A bed's hinged backrest is a steel frame under a thin aluminium panel. Five crosswise members at 147 mm pitch support the panel, which makes 1,000 members a year.

- Each is welded between two side tubes whose inner faces are 748 mm apart.
- With the backrest down, the panel's underside is 45 mm above a fixed floor. The bed standard wants 25 mm kept open there for fingers.
- The panel is screwed to the first and last member, 325 mm either side of the middle, with 4.2 mm thread-forming screws. All five should be the same part.
- If a 250 kg person sits on the backrest, the mattress spreads the load over three members: 820 N each, over the middle 400 mm.
- The actuator lifts this frame, so keep it light.

Height is settled first: 45 mm less the 25 mm finger gap leaves 20 mm. I use all of it, with 20 x 20 x 1.5 mm square tube in S355.

For 820 N spread over the middle 400 mm, the bending is 820 x (748 / 4 − 400 / 8) = 112 Nm. Divided by a section modulus of about 580 mm³ that is 193 MPa, a little over half the yield. A solid bar would be stronger but far heavier to lift.

The tube is sawn to 748 mm. Two 3.3 mm pilots go through the top wall only, 325 mm from the middle. All five slats get them although only the outer two need them; one part number is worth more than the saved drilling. Welding and powder coating happen with the backrest frame.

The part in CadQuery (millimetres):

```python
"""Back slat."""

import cadquery as cq

SIDE_TUBE = (20, 40, 1.5)
LIGHT_TUBE = (20, 20, 1.5)
BEARER_SCREW_Y = 325
INNER_Y = 354  # from the middle to the inner face of the backrest's hinge arms; the side tubes lie against the arms' outer faces
TAPPING_PILOT = 3.3
SIDES = -1, 1

BACK_SIDE_Y = INNER_Y + SIDE_TUBE[0]
length = 2 * BACK_SIDE_Y
top = [side * BEARER_SCREW_Y for side in SIDES]

wide, high, wall = LIGHT_TUBE
bore = (
    cq.Workplane("XY")
    .box(length, wide - 2 * wall, high - 2 * wall)
    .edges("|X")
    .fillet(wall)
)
pilots = (
    cq.Workplane("XY", origin=(0, 0, high / 2))
    .pushPoints([(x, 0) for x in top])
    .circle(TAPPING_PILOT / 2)
    .extrude(-(wall + 1))
)
piece = (
    cq.Workplane("XY")
    .box(length, wide, high)
    .edges("|X")
    .fillet(2 * wall)
    .cut(bore)
    .cut(pilots)
)

result = piece
```
